Needed: the lower support for a suspension spring, 800 a year, for a carrier that works in mud and damp. It stands on the flat edge of a swinging wheel arm, 56 mm ahead of the arm's pivot and 17 mm below it. Heights count from that flat, at rest.

- The flat is 19 mm wide. In its middle the arm has an 8 mm reamed hole, 13 mm deep.
- The coil spring is 34 mm outside and 25 mm inside. Its lower end must stand at 3 mm and stay centred while the arm tilts through 18°.
- The spring presses with 130 to 700 N.
- A rubber-like buffer, 20 mm across, hangs inside the spring with its end at 19 mm. The support must meet it after about 5° of swing and then take 3 kN from it.
- A steel rod, 8.8 mm across, holds the buffer from within. Its coned end, 3 mm across at the tip, hangs at 31.5 mm. It must meet the support at 18° and stop the arm there, before the buffer is crushed.

One turned piece does four jobs: it locates in the arm, centres the spring, strikes the buffer and stops the arm against the rod.

A 7.96 mm stem, 10 mm long, goes into the reamed hole with retaining compound. The hole is deeper, so the 34 mm flange seats on the arm and carries the force. The flange is 3 mm thick, which puts the spring at its height.

A 24.4 mm spigot, 5 mm high, centres the spring with 0.6 mm of play. Above it the diameter tapers to 22 mm, so the coils clear it when the arm tilts.

The top stands at 13 mm, 6 mm below the buffer. At 5° the far edge of the contact has risen 66 x sin 5° = 5.8 mm, so the buffer starts to work there. The 22 mm top covers the whole buffer where they first meet.

At 18° the rim of the rod's tip meets the top 59.2 mm along the arm from the pivot. The top lies 4 mm below the pivot at rest, and has risen there by 59.2 x sin 18° + 4 x (1 - cos 18°) = 18.5 mm, to 31.5 mm, where the rod hangs.

The buffer's load is compressive and modest. The flange overhangs the arm by 7.5 mm on each side, and there the spring bends it: half of 700 N, 5.3 mm out from the arm's edge, on a section 28 mm wide and 3 mm thick, gives about 44 MPa. Free-cutting steel is enough for both. A hard blow from the rod can dent the top, but only within the buffer's bore, where nothing else bears. It is zinc plated against damp.

CAD program (CadQuery, mm):

```python
"""Spring seat."""

import cadquery as cq

LEAD_IN = 0.5
SPIGOT_PLAY = 0.04
SPRING_D = 34
SPIGOT_D, SPIGOT_L, SPRING_CORE_D = 24.4, 5, 22
SEAT_T = 3
SEAT_STEM_D = 8
SEAT_STEM_L = 10
SEAT_H = 13


def spring_post(length):
    """A stem, a flange for the spring's end, a spigot that centres it and a core that clears its coils."""
    stem, spigot_end = SEAT_STEM_D - SPIGOT_PLAY, SEAT_T + SPIGOT_L
    return (
        cq.Workplane("XZ")
        .moveTo(0, -SEAT_STEM_L)
        .lineTo(stem / 2 - LEAD_IN, -SEAT_STEM_L)
        .lineTo(stem / 2, -SEAT_STEM_L + LEAD_IN)
        .lineTo(stem / 2, 0)
        .lineTo(SPRING_D / 2, 0)
        .lineTo(SPRING_D / 2, SEAT_T)
        .lineTo(SPIGOT_D / 2, SEAT_T)
        .lineTo(SPIGOT_D / 2, spigot_end)
        .lineTo(SPRING_CORE_D / 2, spigot_end + SEAT_T)
        .lineTo(SPRING_CORE_D / 2, length - LEAD_IN)
        .lineTo(SPRING_CORE_D / 2 - LEAD_IN, length)
        .lineTo(0, length)
        .close()
        .revolve(360, (0, 0, 0), (0, 1, 0))
    )


result = spring_post(SEAT_H)
```
